- Carries charging current, 0.45 A at 13.5 V, through the wall of a pool vacuum's battery cover to the circuit board.
- Datum: the cover's seal face, measured outward.
- Cover wall: from 14.5 to 17 mm, polycarbonate, with an 8 mm boss running inward to 6 mm.
- Seal: an O-ring of 3 mm bore and 1.5 mm cord, in a 5.35 mm well from 6 to 9 mm.
- Board: from 4.4 to 6 mm, with a 3.2 mm hole; 5 mm is free behind it.
- The charger's plug needs at least 3 mm of pin outside the cover.
- Pool water at 0.3 bar outside, dry inside.
- 40,000 a year.

One piece has to be contact, seal face and terminal. Brass conducts well and heads easily from wire, but 5 µm of nickel does not protect it from pool water: so thin a coat has pores, through which the brass corrodes. Before it is made, the pin must change to bare stainless steel 316, which can be headed too; from tip to board it has about 2 mΩ, which costs under 1 mV at 0.45 A. At 40,000 a year, cold heading and thread rolling suit a pin this simple.

The shank is 3 mm thick and 20.7 mm long. Its rounded tip stands 4 mm outside the cover. A hexagon, 4.5 mm across flats, lies from 13 to 14.5 mm. The cover is moulded round it, so the pin can neither turn when its nut is tightened nor be pushed through.

The inner end is threaded M3 and takes a nut and a spring washer behind the board, so no lead is needed. The thread stops at 5.2 mm. The O-ring, from 6 mm on, therefore bears on smooth metal, squeezed by 22 percent.

CAD program (build123d, mm):

```python
"""Charging pin."""

import math
from functools import cache
from build123d import *

CONTACT_D, CONTACT_FROM, CONTACT_TO = 3, 0.3, 21
CONTACT_COLLAR = (4.5, 13, 14.5)


def outline(points, inset=0):
    """A face in the XY plane through corners (x, y) or (x, y, radius), moved in by inset."""
    if sum(a[0] * b[1] - b[0] * a[1] for a, b in zip(points, points[1:] + points[:1])) < 0:
        points = points[::-1]
    spots, corners, edges = [Vector(*p[:2]) for p in points], [], []
    for before, spot, after, point in zip(spots[-1:] + spots, spots, spots[1:] + spots[:1], points):
        a, b = (spot - before).normalized(), (after - spot).normalized()
        spot = spot + Vector(-a.Y - b.Y, a.X + b.X) * (inset / (1 + a.dot(b)))
        turn = math.atan2(a.cross(b).Z, a.dot(b))
        radius = point[2] - inset * math.copysign(1, turn) if len(point) > 2 else 0
        leg = radius * math.tan(abs(turn) / 2)
        corners.append((spot - a * leg, spot + (b - a).normalized() * (radius / math.cos(turn / 2) - radius), spot + b * leg) if radius > 0 else (spot,))
    for corner, following in zip(corners, corners[1:] + corners[:1]):
        if len(corner) == 3:
            edges.append(Edge.make_three_point_arc(*corner))
        edges.append(Edge.make_line(corner[-1], following[0]))
    return Face(Wire(edges))


def at_z(z):
    return Plane.XY.offset(z)


@cache
def make_contact():
    """A round tip, a collar in the cover's boss and a threaded end."""
    r, (flats, low, high) = CONTACT_D / 2, CONTACT_COLLAR
    with BuildPart() as contact:
        revolve(Plane.XZ * outline([(0, CONTACT_FROM), (r - 0.4, CONTACT_FROM), (r, CONTACT_FROM + 0.4), (r, CONTACT_TO, 0.8), (0, CONTACT_TO)]), Axis.Z)
        with BuildSketch(at_z(low)):
            RegularPolygon(flats / 2, 6, major_radius=False)
        extrude(amount=high - low)
    return contact.part


result = make_contact()
```
